Design the plate that joins a 1.4 kg servo motor to a robot's cast frame and lets its toothed belt be tightened. From the motor's axis (y sideways, z up), the motor has a 60 mm square flange, a 50 mm pilot and four M5 screws on a 70 mm circle; the frame's flat face lies in front of the plate with M5 threads at y −48 and 24, z −58 and −42, and the driven pulley's axis is at y −26, z 45. An M4 jack screw in the frame pushes the plate down at y −45 from a lug that fills the space beyond y −36 above z −29, another M5 screw passes through at y −36, z −51, covers leave y −62 to 38, the belt pulls 199 N at peak, and 300 plates a year are needed for dry indoor use.

The plate must hold the motor square, yet slide up and down, 4 mm in all, to set its distance from the driven pulley. A flat plate does both. I cut it by laser from 6 mm S235, then bore and tap it. In steel, 6 mm leaves the M5 motor screws a full diameter of thread, so they need no nuts. Zinc plating is enough indoors.

The pilot bore is 50.02 mm, machined after cutting, because it alone centres the motor. The four fixing holes are upright slots, 5.5 wide with 4 mm of travel, and a fifth slot lets the passing screw stay put while the plate moves.

Below, the plate is 89 mm wide to reach the frame's threads. Beside the motor it is cut back to y −32, which clears the lug by 4 mm. The step this leaves at z −33 is the edge that the jack screw pushes on, so tightening needs no extra piece.

The part in build123d (millimetres):

```python
"""Z motor plate, drawn flat about the motor's axis.

Its x and y are the brief's y (sideways) and z (up); its z runs from the motor's side to the frame's.
SPLINE_Y, Z_MOTOR_Z and the like are places in the robot, with z from its mounting face; the spline is the driven pulley's axis.
"""

import math
from collections import namedtuple
from build123d import *

PX = (1, 0, 0)
PY = (0, 1, 0)
PZ = (0, 0, 1)
NZ = (0, 0, -1)
UP = (Align.CENTER, Align.CENTER, Align.MIN)
SIDES = (-1, 1)
LEAD_IN, SLIP = 0.5, 0.02  # chamfer of every seat, and play of a seat that is joined by hand
PITCH = {3: 0.5, 4: 0.7, 5: 0.8, 6: 1, 12: 1, 16: 1.5, 25: 1.5, 32: 1.5}
CLEAR = {3: 3.4, 4: 4.5, 5: 5.5, 6: 6.6}
Holes = namedtuple("Holes", "at way d depth kind blind head", defaults=("drill", False, None))
SPLINE_Y = -14
SPLINE_Z = 238
BODY_W = 89
HALF_W = BODY_W / 2
BELT_PITCH = 3
SMALL_TEETH = 20
Z_BIG_TEETH = 60
Z_REDUCTION_L = 231


def pitch_r(teeth):
    return teeth * BELT_PITCH / math.tau


def centres(length, small, big):
    """Centre distance of two pulleys in a belt of that length."""
    b = length - (small + big) * BELT_PITCH / 2
    return (b + math.sqrt(b * b - 8 * (pitch_r(big) - pitch_r(small)) ** 2)) / 4


MOTOR_PILOT = 50
MOTOR_CIRCLE = 70
MOTOR_BOLTS = [(a * MOTOR_CIRCLE / math.sqrt(8), b * MOTOR_CIRCLE / math.sqrt(8)) for a in SIDES for b in SIDES]
PLATE_T = 6
SHORT_TRAVEL = 4
Z_MOTOR_Y = 12
Z_MOTOR_Z = SPLINE_Z - math.sqrt(centres(Z_REDUCTION_L, SMALL_TEETH, Z_BIG_TEETH) ** 2 - (Z_MOTOR_Y - SPLINE_Y) ** 2)
Z_PLATE_SLOTS = [(s * 36, z) for s in SIDES for z in (135, 151)]
Z_PLATE_FOOT = (126, 160)
X_BELT_Y = -24
X_BELT_Z = 142


def facing(point, way, across=None):
    """A place whose z points along way."""
    return Plane(origin=point, x_dir=across or (PY if abs(way[0]) > 0.5 else PX), z_dir=way).location


def drilled(holes):
    """Diameter and full depth of the drill that comes before the tap or reamer."""
    if holes.kind == "tap":
        return holes.d - PITCH[holes.d], holes.depth + 2.5 * PITCH[holes.d] * holes.blind
    if holes.kind == "ream":
        return round(holes.d - 0.2, 1), holes.depth + holes.blind
    return holes.d, holes.depth


def drill(*patterns):
    for holes in patterns:
        d, depth = drilled(holes)
        with Locations(*[facing(p, holes.way) for p in holes.at]):
            Cylinder(holes.d / 2, holes.depth, align=UP, mode=Mode.SUBTRACT)
            if holes.blind:
                Cylinder(d / 2, depth, align=UP, mode=Mode.SUBTRACT)
                with Locations((0, 0, depth)):
                    Cone(d / 2, 0, d / 2 * math.tan(math.radians(20)), align=UP, mode=Mode.SUBTRACT)
            if holes.head and len(holes.head) == 2:
                Cylinder(holes.head[0] / 2, holes.head[1], align=UP, mode=Mode.SUBTRACT)
            elif holes.head or holes.kind == "ream":
                mouth = holes.head[0] if holes.head else holes.d + 2 * LEAD_IN
                Cone(mouth / 2, holes.d / 2, (mouth - holes.d) / 2, align=UP, mode=Mode.SUBTRACT)


def seat(points, way, d, depth):
    """A bored seat with a flat floor and a lead-in."""
    with Locations(*[facing(p, way) for p in points]):
        Cylinder(d / 2, depth, align=UP, mode=Mode.SUBTRACT)
        Cone(d / 2 + LEAD_IN, d / 2, LEAD_IN, align=UP, mode=Mode.SUBTRACT)


def outline(corners, plane=Plane.XY, inset=0):
    """A sketch through corners (u, v) or (u, v, radius)."""
    with BuildSketch(plane) as sketch:
        Polygon(*[c[:2] for c in corners], align=None)
        for u, v, r in (c for c in corners if len(c) > 2 and c[2]):
            fillet(sketch.vertices().sort_by_distance((u, v, 0))[0], r)
        if inset:
            offset(amount=-inset)
    return sketch.sketch


MOTOR_TAPS = Holes([(x, y, PLATE_T) for x, y in MOTOR_BOLTS], NZ, 5, PLATE_T, "tap")
PILOT_BORE = MOTOR_PILOT + SLIP
Z_PLATE_HOLES = [(y - Z_MOTOR_Y, z - Z_MOTOR_Z) for y, z in [*Z_PLATE_SLOTS, (X_BELT_Y, X_BELT_Z)]]  # the last one is for the M5 screw that only passes through
Z_PLATE_LOW, Z_PLATE_STEP, Z_PLATE_NEAR = Z_PLATE_FOOT[0] - Z_MOTOR_Z, Z_PLATE_FOOT[1] - Z_MOTOR_Z, -HALF_W - Z_MOTOR_Y
Z_PLATE_SIDE = [(Z_PLATE_NEAR, Z_PLATE_LOW, 4), (HALF_W - Z_MOTOR_Y, Z_PLATE_LOW, 4), (HALF_W - Z_MOTOR_Y, 31, 4), (-32, 31, 4), (-32, Z_PLATE_STEP, 2.5), (Z_PLATE_NEAR, Z_PLATE_STEP, 4)]


def motor_plate(side, slots, angle, *taps):
    with BuildPart() as plate:
        extrude(outline(side), PLATE_T, dir=PZ)
        with BuildSketch():
            with Locations(*slots):
                SlotCenterToCenter(SHORT_TRAVEL, CLEAR[5], rotation=angle)
        extrude(amount=PLATE_T, mode=Mode.SUBTRACT)
        seat([(0, 0, 0)], PZ, PILOT_BORE, PLATE_T)
        drill(MOTOR_TAPS, *taps)
    return plate.part


result = motor_plate(Z_PLATE_SIDE, Z_PLATE_HOLES, 90)
```
